- A belt pulley must drive the wave generator of a small strain wave reducer, 50 to 1, in a robot wrist. This shaft links the two.
- Datum: inner face of the wave generator, y 0, pulley side positive.
- Wave generator: y 0 to 11, flatted 8 mm bore.
- Bearing 8 × 16 × 5: y 11 to 16.
- Pulley hub: y 16 to 29.5, flatted 8 mm bore, held by a 10 mm end washer and an M3 screw.
- Both flats lie 3.3 mm from the axis.
- Pilot bearing 5 × 11 × 5: y −21.5 to −16.5, at the bottom of the reducer's cup. No press reaches it once fitted, and its inner ring is 7 mm across.
- Screw heads in the cup leave 13.5 mm free from y −16.5 to −13.5.
- About 1 N m at peak, 3,400 rpm, in grease.
- Make 3,000 a year.

The parts on this shaft stack up from one side, so it has a single large shoulder, 11 mm across, at y 0. Wave generator, bearing ring and pulley hub go on in turn, and one M3 screw clamps them all. The shaft ends 0.3 mm inside the hub, so that the washer presses on the hub and not on the shaft.

One flat runs along the whole 8 mm length and drives both bores. It needs no keys and one milling cut.

At the far end the journal is 4.99 mm. It slides into the pilot bearing with 0.01 mm of play and is held by retaining compound, because nothing can press it there. A 7 mm collar behind it touches only the bearing's inner ring and passes well inside the screw heads.

It is turned from 42CrMo4 and ground on its seats. The torque is small; the slim 5 mm end and the D-shaped drive are what ask for a strong steel.

CAD program (build123d, mm):

```python
"""Bend input shaft, drawn along z with the pulley side up; the brief's y 0 lies at z 51.5."""

import math
from functools import cache
from typing import NamedTuple
from build123d import *

UP = (0, 0, 1)
CUT = Mode.SUBTRACT


def outline(circles, inset=0):
    """The face inside a band drawn anticlockwise round circles (x, y, r); a negative r is a hollow, 0 a sharp corner."""
    circles = [(Vector(x, y), r - inset) for x, y, r in circles]
    pairs = list(zip(circles, circles[1:] + circles[:1]))
    heads = [math.atan2(b.Y - a.Y, b.X - a.X) + math.asin((r - s) / (b - a).length) for (a, r), (b, s) in pairs]
    on = lambda centre, r, head: centre + Vector(math.sin(head), -math.cos(head)) * r
    edges = []
    for k, ((a, r), (b, s)) in enumerate(pairs):
        if r:
            sweep = (heads[k] - heads[k - 1]) % math.tau - math.tau * (r < 0)
            edges.append(Edge.make_three_point_arc(*(on(a, r, heads[k - 1] + sweep * f) for f in (0, 0.5, 1))))
        edges.append(Edge.make_line(on(a, r, heads[k]), on(b, s, heads[k])))
    return Face(Wire(edges))


def oblong(x0, x1, y0, y1, r=0):
    return [(x0 + r, y0 + r, r), (x1 - r, y0 + r, r), (x1 - r, y1 - r, r), (x0 + r, y1 - r, r)]


def slab(circles, z0, z1, at=Plane.XY, inset=0):
    return Solid.extrude(at.offset(z0) * outline(circles, inset), at.z_dir * (z1 - z0))


def turned(profile, at=Plane.XY):
    """A profile of corners (diameter, height) or (diameter, height, fillet), revolved about the plane's normal."""
    with BuildPart() as part:
        with BuildSketch(Plane(at.origin, x_dir=at.x_dir, z_dir=-at.y_dir)) as half:
            with BuildLine():
                Polyline([(p[0] / 2, p[1]) for p in profile], close=True)
            make_face()
            for d, z, r in (p for p in profile if len(p) > 2):
                fillet(half.vertices().sort_by_distance((d / 2, z))[0], r)
        revolve(axis=Axis(at.origin, at.z_dir))
    return part.solid()


def rod(d, z0, z1, at=Plane.XY):
    return Solid.make_cylinder(d / 2, abs(z1 - z0), at.offset(min(z0, z1)))


def stepped(steps, lead=0.4):
    """Corners of a run of steps (diameter, from, to), with a lead-in on each edge that stands out; a negative lead makes it a bore."""
    corners = []
    for k, (d, z0, z1) in enumerate(steps):
        before, after = (abs(lead) * (not 0 <= j < len(steps) or (d - steps[j][0]) / lead > 2.2) for j in (k - 1, k + 1))
        corners += [(d - 2 * lead, z0)] * bool(before) + [(d, z0 + before), (d, z1 - after)] + [(d - 2 * lead, z1)] * bool(after)
    return corners


def sleeve(outside, inside=()):
    """A round piece from the steps of its outside and of its bore."""
    bore = stepped(inside, -0.4) if inside else [(0, outside[0][1]), (0, outside[-1][2])]
    return turned(stepped(outside) + bore[::-1])


PITCH = {3: 0.5, 4: 0.7, 5: 0.8, 6: 1, 8: 1.25, 10: 1.5, 12: 1.75, 16: 2}
CLEARANCE = {3: 3.4, 4: 4.5, 5: 5.5, 6: 6.6, 8: 9, 10: 11, 12: 13.5, 16: 18}
HEAD_D = {3: 5.5, 4: 7, 5: 8.5, 6: 10, 8: 13, 10: 16, 12: 18, 16: 24}
KEY_AF = {3: 2.5, 4: 3, 5: 4, 6: 5, 8: 6, 10: 8, 12: 10, 16: 14}


class Screws(NamedTuple):
    """A set of screws: grip is what lies under the head, at are points on the tapped face, way points to the heads, sunk is the counterbore's depth."""
    m: int
    length: float
    grip: float
    way: tuple
    at: list
    sunk: float = 0

    @property
    def thread(self):
        return self.length - self.grip + 2 * PITCH[self.m]

    @property
    def drilled(self):
        return self.thread + 2 * PITCH[self.m]

    def planes(self):
        return [Plane(p, z_dir=self.way) for p in self.at]

    def tapped(self):
        core = self.m - PITCH[self.m]
        hole = turned([(0, 0), (self.m, 0), (self.m, -self.thread), (core, -self.thread), (core, -self.drilled), (0, -self.drilled - 0.3 * core)])
        return [plane * hole for plane in self.planes()]

    def cleared(self):
        holes = [rod(CLEARANCE[self.m], 0, self.grip, plane) for plane in self.planes()]
        return holes + [rod(HEAD_D[self.m] + 1, self.grip, self.grip + self.sunk, plane) for plane in self.planes() if self.sunk]

    def seen_from(self, plane):
        way = plane.to_local_coords(plane.origin + Vector(self.way))
        return self._replace(way=tuple(round(v) for v in way), at=[tuple(plane.to_local_coords(Vector(p))) for p in self.at])

    def threads(self, depth=None):
        return [{"male": False, "d": self.m, "pitch": PITCH[self.m], "from": p, "to": Vector(p) - Vector(self.way) * (depth or self.thread)} for p in self.at]

    def fitted(self, *frames):
        return [frame * plane.offset(self.grip).location * make_cap_screw(self.m, self.length) for frame in frames for plane in self.planes()]


@cache
def make_cap_screw(m, length):
    with BuildPart() as screw:
        add(turned([(0, -length), (0.8 * m, -length), (m, 0.1 * m - length), (m, 0), (HEAD_D[m], 0), (HEAD_D[m], 0.9 * m), (HEAD_D[m] - 0.2 * m, m), (0, m)]))
        with BuildSketch(Plane.XY.offset(m)):
            RegularPolygon(KEY_AF[m] / 2, 6, major_radius=False)
        extrude(amount=-0.55 * m, mode=CUT)
    return screw.part


D_SHAFT, D_FLAT, D_SHAFT_Z = 8, 3.3, (7, 18)  # the small drives' shaft ends: diameter, flat from the axis, from and to
END_WASHER, END_GAP = (3.2, 10, 1.5), 0.3  # a shaft ends this far inside its hub, so that the washer clamps the hub
END_SCREW = Screws(3, 6, END_WASHER[2] + END_GAP, UP, [(0, 0, -END_GAP)])


def flat(z0, z1, at=D_FLAT):
    return slab(oblong(at, at + 2, -4, 4), z0, z1)


def end_screw(z):
    return END_SCREW._replace(at=[(0, 0, z - END_GAP)])


B685 = (5, 11, 5)
SLIDING = 0.01  # play of a journal that enters its bearing where no anvil reaches, on retaining compound
CUP_Z = -21.5
POCKET_Y = 63
SHAFT_END_Y = POCKET_Y + D_SHAFT_Z[1]
BEND_SPLINE = Plane.XY.offset(51.5)
EAR_FLOOR_Y = BEND_SPLINE.origin.Z + CUP_Z
BEND_SHAFT_STEPS = [(B685[0] - SLIDING, EAR_FLOOR_Y + 0.5, EAR_FLOOR_Y + B685[2]), (7, EAR_FLOOR_Y + B685[2], 40), (11, 40, BEND_SPLINE.origin.Z),
                    (D_SHAFT, BEND_SPLINE.origin.Z, SHAFT_END_Y - END_GAP)]

with BuildPart() as shaft:
    add(sleeve(BEND_SHAFT_STEPS))
    add([flat(*BEND_SHAFT_STEPS[-1][1:]), *end_screw(SHAFT_END_Y).tapped()], mode=CUT)

result = shaft.part
```
